A safety microswitch under the lid of an electrophoresis cell is slid to its exact trip height on a plastic bracket and then clamped by two M2 x 10 screws, and this piece receives their threads behind the bracket. The screws are 9.5 mm apart and pass through the switch, 6.4 mm thick, and the bracket, 1.5 mm thick, whose two slots are 2.2 mm wide and let the switch move 1 mm up or down; the bracket is 15 mm wide and ends 3.7 mm below the screws' middle setting, and a fixed tower stands 4.7 mm behind it. The lever's load is only 0.12 N, but the setting must not creep, and drips of buffer and rinse water reach the place; there are two switches a cell, so 4,000 pieces a year.

Two loose nuts would each have to be held from turning behind the bracket. One plate with both threads cannot turn once the second screw has started, and it slides along with the switch during setting.

I cut it from 2 mm stainless sheet by laser, then drill and tap it. Stainless steel stands the drips. The thickness gives a thread one diameter long, five turns of M2, and the stack of 6.4 + 1.5 + 2 = 9.9 mm just uses up the 10 mm screw.

The plate is 15 mm long, as wide as the bracket, and 5 mm high. It therefore bears on 7.3 mm of plastic between the two slots and 1.65 mm outside each, which spreads the clamping force. At the lowest setting its edge is 2.5 + 1 = 3.5 mm below the middle, still on the bracket. The corners are rounded to 1 mm.

The model, in FreeCAD:

```python
"""Nut plate."""

import FreeCAD as App
import Part
from FreeCAD import Vector

SWITCH_HOLES = 9.5
NUT_PLATE_L, NUT_PLATE_W, NUT_PLATE_T, SWITCH_SCREW = 15, 5, 2, 2

plate = Part.makeBox(NUT_PLATE_L, NUT_PLATE_W, NUT_PLATE_T, Vector(-NUT_PLATE_L / 2, -NUT_PLATE_W / 2, 0))
corners = [e for e in plate.Edges if abs(e.CenterOfMass.z - NUT_PLATE_T / 2) < 1e-6]
plate = plate.makeFillet(1, corners)

for x in (-SWITCH_HOLES / 2, SWITCH_HOLES / 2):
    plate = plate.cut(Part.makeCylinder(SWITCH_SCREW / 2, NUT_PLATE_T + 2, Vector(x, 0, -1)))

result = plate
Part.show(result)
```
